The rear half of a motor contactor holds its magnet and hangs the 1.13 kg device on a rail. Sizes run from the magnet's middle (x), the rail's centre line (y, up) and the device's back (z, forward).
- Steel mounting plate: front face at z 9.5; four 3.5 x 13 tapping screws from behind at x ±22.5, y ±27.
- Upper panel screw, through the plate: M6 at x 0, y 55, driven from the front with a 6 mm screwdriver.
- Rail: 35 wide, lips 1 or 1.5 thick, their front at z 3.7. It tilts on, upper lip first.
- Sliding catch for the lower lip: 26 wide, between z 9.5 and 13, with a spring 12 long.
- Magnet core: 64 high, 24 wide, back at z 16.2, floating 1.2 each way on rubber buffers 6 x 11 x 13 at its sides.
- Front half: meets at z 44, 75 wide; 3.5 mm tapping screws at x 10.5, y ±49.
- Coil terminal head: y 42 to 53.5, from z 32 forward.
- Insulates live parts from the plate; flame retardant; magnet about 125 °C.
- 200,000 a year.

One piece has to locate the magnet, insulate it and grip a rail, so I mould it in flame-retardant, glass-filled PA6. Walls and floor are 2 mm. The sides are folded into flutes 6.5 mm deep, which stiffen them without thick plastic.

Four 8 mm bosses with 2.8 mm pilots take the plate's screws. Pockets beside the core hold the buffers, and the floor lies 1.2 mm behind the core so that it can ride back.

The rail recess is 35.3 mm. A fixed hook reaches 1.8 mm behind the upper lip with a 1.6 mm slot, which takes both lip thicknesses. A window through the floor in front of the hook lets the mould's core form that slot without a slide. The lower shoulder is only 1.5 mm deep, so the foot can tilt over the rail. Two runners 26.4 mm apart guide the catch, and a small tab between them carries its spring. A deck at the top backs the coil terminals.

CAD program (CadQuery, mm):

```python
"""Base. Here x runs from the middle pole, so the magnet's middle, the brief's x 0, is at x 7.5 (MID)."""

import math

import cadquery as cq

DRAFT, WALL, THIN, PLAY, SLIP = 0.5, 2, 1.5, 0.3, 0.2
LEFT = -30
RIGHT = 45
MID = (LEFT + RIGHT) / 2
SEAM = 44
DRIVER = 6.4  # the way of a 6 mm screwdriver (No. 2, ISO 8764) to the panel and control screws
SHEET = 2
JOGGLE = 7.5
BASE_Z = JOGGLE + SHEET
PANEL_Y = 55
SIDE_NOTCH = (5, 32)
PLATE_SCREWS, PLATE_SCREW_L = [(MID + dx, y) for dx in (-22.5, 22.5) for y in (-27, 27)], 13
RAIL_W, RAIL_FLOOR, LIP_SLOT, LIP_REACH, HOOK_BACK, LOW_SHOULDER = 35.3, 3.7, 1.6, 1.8, 0.1, 1.5
FOOT_W, HOOK_W, HOOK_T, RUNNER = 33, 26, 3.3, 3
CATCH_SLOT = 3.6
BASE_Y, STEP_Y, STEP_Z, FLOOR = (-35, 45.5), -44, 35, (13, 15)
FLUTES, FLUTE_DEPTH = ((17.5, 28), (-27, -17.5)), 6.5
SIDE_DENTS = (((10, 12), (14, 30.5)), ((-14.5, -12.5), (22, 30.5)), ((33, 44), (41, SEAM)), ((STEP_Y, -33), (41, SEAM)))
DENT_DEPTH, SIDE_LUG, NUB_Y = 1.1, 18, (1, 8)
HEAD_X, HEAD_Y, HEAD_Z = (-12, 43), (42, 53.5), (32, 46.5)
DECK_BACK, RIB_X, RIB_ROUND = 20, (-12, 0), 3
CRESTS = (((-8, -1), 54.5, 15), ((11.5, 40.5), 56, 17), ((20, 40.5), 56, 13))  # across, top, back
TIE_X, TIE_Y, TIE_BOSS, BOSS_D, BOSS_END = 18, 49, 6.8, 8, 19  # the two screws that tie housing to base
STACK = 24
YOKE = 9
CORE_FLOAT = 1.2  # how far the core can ride on its buffers, each way
CORE_Z = FLOOR[1] + CORE_FLOAT
BUFFER = (6, 11, 13)
FLANGE_Z = CORE_Z + YOKE + CORE_FLOAT
COIL_X = (-2.5, 35)
LUG_W = 13
FIN_Y = PANEL_Y - DRIVER / 2


def span(width, middle=0):
    return middle - width / 2, middle + width / 2


def inset(ends, by):
    return ends[0] + by, ends[1] - by


def pad(x, y, z, r=0, angle=DRAFT):
    """A rectangular pad or pocket between three pairs of limits."""
    grow = 0
    if angle < 0:  # it widens from z[0] to z[1], so it is drawn at its wide end
        grow = abs(z[1] - z[0]) * math.tan(math.radians(-angle))
        z = z[::-1]
    outline = cq.Sketch().rect(abs(x[1] - x[0]) + 2 * grow, abs(y[1] - y[0]) + 2 * grow)
    if r:
        outline = outline.vertices().fillet(r).reset()
    return (
        cq.Workplane("XY", origin=(sum(x) / 2, sum(y) / 2, z[0]))
        .placeSketch(outline)
        .extrude(z[1] - z[0], taper=abs(angle))
    )


def boss(points, d, ends):
    """Round bosses or holes at the given points."""
    return (
        cq.Workplane("XY", origin=(0, 0, ends[0]))
        .pushPoints(points)
        .circle(d / 2)
        .extrude(ends[1] - ends[0], taper=DRAFT)
    )


def deck_hollow():
    """The deck is sunk between the coil terminals, which lets the screwdriver by to the upper panel screw."""
    (left, right), depth = inset(COIL_X, LUG_W / 2 + 0.5), HEAD_Y[1] - FIN_Y
    height = HEAD_Z[0] - DECK_BACK
    grow = height * math.tan(math.radians(DRAFT))  # the hollow is widest at the back of the deck
    slant = grow * math.sqrt(2)
    points = [
        (left - 1 - slant, HEAD_Y[1] + 1),
        (left + depth - slant + grow, FIN_Y - grow),
        (right - depth + slant - grow, FIN_Y - grow),
        (right + 1 + slant, HEAD_Y[1] + 1),
    ]
    return cq.Workplane("XY", origin=(0, 0, DECK_BACK)).polyline(points).close().extrude(height, taper=DRAFT)


width, waist, bay = (LEFT, RIGHT), inset((LEFT, RIGHT), FLUTE_DEPTH + WALL), inset(BASE_Y, WALL)
bays = [(FLUTES[0][1] + WALL, bay[1]), (FLUTES[1][1] + WALL, FLUTES[0][0] - WALL), (bay[0], FLUTES[1][0] - WALL)]
deck, rail = (BASE_Y[1] - 1, HEAD_Y[1]), RAIL_W / 2

base = pad(width, BASE_Y, (SEAM, BASE_Z))
base = base.union(pad(width, (STEP_Y, 0), (SEAM, STEP_Z)))

# Deck behind the coil terminals
base = base.union(pad(HEAD_X, deck, (HEAD_Z[0], DECK_BACK)))
base = base.cut(deck_hollow())
base = base.union(pad(RIB_X, (deck[0] - RIB_ROUND, deck[1]), (HEAD_Z[0], BASE_Z), r=RIB_ROUND))
for across, top, back in CRESTS:
    base = base.union(pad(across, (deck[0], top), (HEAD_Z[0], back), r=1))
for x in width:
    for flute in FLUTES:
        base = base.cut(pad(span(2 * FLUTE_DEPTH, x), flute, (BASE_Z, SEAM), r=1))
for ends in ((SEAM, FLOOR[1]), (BASE_Z, FLOOR[0])):
    base = base.cut(pad(waist, bay, ends))
    for y in bays:
        base = base.cut(pad(inset(width, WALL), y, ends))
base = base.cut(pad(inset(width, WALL), (STEP_Y + WALL, bay[0] + 1), (SEAM, STEP_Z + WALL)))
base = base.cut(pad(inset(HEAD_X, -SLIP), HEAD_Y, (HEAD_Z[0], SEAM), angle=-DRAFT))
for across, top, back in (
    (RIB_X, deck[1] - 1, BASE_Z),
    ((HEAD_X[0], MID - WALL), deck[1] - 1, DECK_BACK),
    (inset(HEAD_X, 1), FIN_Y - 0.5, DECK_BACK),
    *CRESTS[1:],
):
    hollow_y = (BASE_Y[1], min(top - 1, deck[1] - SLIP))
    base = base.cut(pad(inset(across, WALL), hollow_y, (HEAD_Z[0], back + WALL), r=1))

# Side face
for y, z in SIDE_DENTS:
    base = base.cut(pad((LEFT, LEFT + DENT_DEPTH), y, z, angle=0))
for side in (1, -1):
    notch_y = (side * SIDE_LUG / 2, side * (FLUTES[0][0] + 1))
    base = base.cut(pad((LEFT, LEFT + SIDE_NOTCH[0]), notch_y, (BASE_Z, FLOOR[0] - 0.5), angle=0))
base = base.union(pad((LEFT + PLAY, LEFT + WALL), NUB_Y, (BASE_Z, JOGGLE - 0.5), angle=0))

# Screw bosses and buffer pockets
base = base.union(boss(PLATE_SCREWS, BOSS_D, (FLOOR[0], BASE_Z)))
base = base.union(boss(PLATE_SCREWS, BOSS_D, (FLOOR[1], JOGGLE + PLATE_SCREW_L + 1 + THIN)))
base = base.cut(boss(PLATE_SCREWS, 2.8, (BASE_Z, JOGGLE + PLATE_SCREW_L + 1)))
base = base.union(pad(span(3, TIE_X), (-TIE_Y, STEP_Y + 1), (SEAM, STEP_Z)))
base = base.union(boss([(TIE_X, -TIE_Y)], BOSS_D, (SEAM, BOSS_END - WALL)))
base = base.cut(boss([(TIE_X, -TIE_Y)], 3.9, (SEAM, HEAD_Z[0])))
base = base.cut(boss([(TIE_X, -TIE_Y)], 2.8, (HEAD_Z[0], BOSS_END)))
base = base.union(pad(span(TIE_BOSS, TIE_X), deck, (CRESTS[1][2] + WALL, HEAD_Z[0])))
base = base.cut(boss([(TIE_X, TIE_Y)], 2.8, (HEAD_Z[0], BOSS_END)))
seat = STACK / 2 + BUFFER[0] + SLIP
for side in (1, -1):
    seat_x = (MID + side * (STACK / 2 + 1), MID + side * (seat + WALL))
    base = base.union(pad(seat_x, span(BUFFER[1] + 2 * WALL), (FLOOR[1], FLANGE_Z - WALL)))
base = base.cut(pad(span(2 * seat, MID), span(BUFFER[1] + SLIP), (FLOOR[1], FLANGE_Z), angle=-DRAFT))

# Rail foot: runners that guide the catch, a low shoulder that tilts over the rail, and the fixed hook under a window
hook, lip, tip = span(HOOK_W, MID), RAIL_FLOOR - LIP_SLOT, rail - LIP_REACH
for x in inset(hook, -SLIP - RUNNER / 2):
    base = base.union(pad(span(RUNNER, x), (-rail - HOOK_T, rail + 1), (FLOOR[0], RAIL_FLOOR)))
    base = base.union(pad(span(RUNNER, x), (BASE_Y[0] + 1, 0), (FLOOR[0], BASE_Z)))
    base = base.union(
        pad(span(RUNNER - SLIP, x), (-rail - HOOK_T + SLIP, -rail), (RAIL_FLOOR, RAIL_FLOOR - LOW_SHOULDER))
    )
base = base.union(pad(span(FOOT_W, MID), (rail, rail + HOOK_T), (HOOK_BACK, FLOOR[0]), angle=-DRAFT))
base = base.cut(pad(inset(hook, -SLIP), (BASE_Y[0] - 1, bay[0] + 1), (FLOOR[0], 0), angle=-DRAFT))
base = base.union(pad(span(CATCH_SLOT - 2 * SLIP, MID), (BASE_Y[0] + PLAY, bay[0]), (FLOOR[0], BASE_Z)))
base = base.cut(
    pad(span(HOOK_W + 2 * SLIP, MID), (tip - 1, rail + 0.1), (lip - PLAY, FLOOR[1]), angle=-DRAFT)
)
base = base.union(
    cq.Workplane("YZ", origin=(hook[0], 0, 0))
    .polyline([(rail + 1, lip), (tip + 0.5, lip), (tip, lip - PLAY), (tip, HOOK_BACK), (rail + 1, HOOK_BACK)])
    .close()
    .extrude(HOOK_W)
)

result = base
```
